Two slides in a laboratory sampler, the syringe's and the needle's, find their zero with slotted optical switches. Please design the piece that enters the slot; the same piece must serve both, so 600 are needed a year.

Take the axis of an M3 thread, 5 mm deep, in the slide's flat side as the datum. The switch stands off to one side of it. Its slot opens 11.5 mm from that axis and ends at a floor 16.5 mm from it. Measured square to the slide's side, the slot runs from 0.75 mm below that face to 2.25 mm above it. The slide moves along the slot at up to 60 mm/s, and nothing may touch. There is no load but the piece's own weight. The air can carry traces of acid.

A flat strip does this without a bend, because the slot straddles the level of the slide's face. Sheet of 1.5 mm runs in the middle of the 3 mm slot with 0.75 mm of air on each side.

The strip reaches 16 mm from the screw. It covers 4.5 mm of the slot's depth and stays 0.5 mm off its floor. It is 8 mm wide, with corners of 1 mm and one 3.4 mm hole.

It is laser cut from stainless 304 and tumbled. That leaves no burr to scrape the switch, and the steel needs no coat that would add to its thickness.

A single screw holds it, so it can turn if that screw loosens. The fitter has to set it square to the slide.

The part in CadQuery (millimetres):

```python
"""Home flag."""

import cadquery as cq

CLEAR = {2.5: 2.9, 3: 3.4, 4: 4.5, 5: 5.5}
FLAG_REACH = 16
FLAG_T = 1.5

flag = (
    cq.Workplane("XY")
    .box(FLAG_REACH + 4, 8, FLAG_T, centered=False)
    .translate((-4, -4, 0))
    .edges("|Z")
    .fillet(1)
)
flag = flag.cut(cq.Workplane("XY").circle(CLEAR[3] / 2).extrude(FLAG_T))

result = flag
```
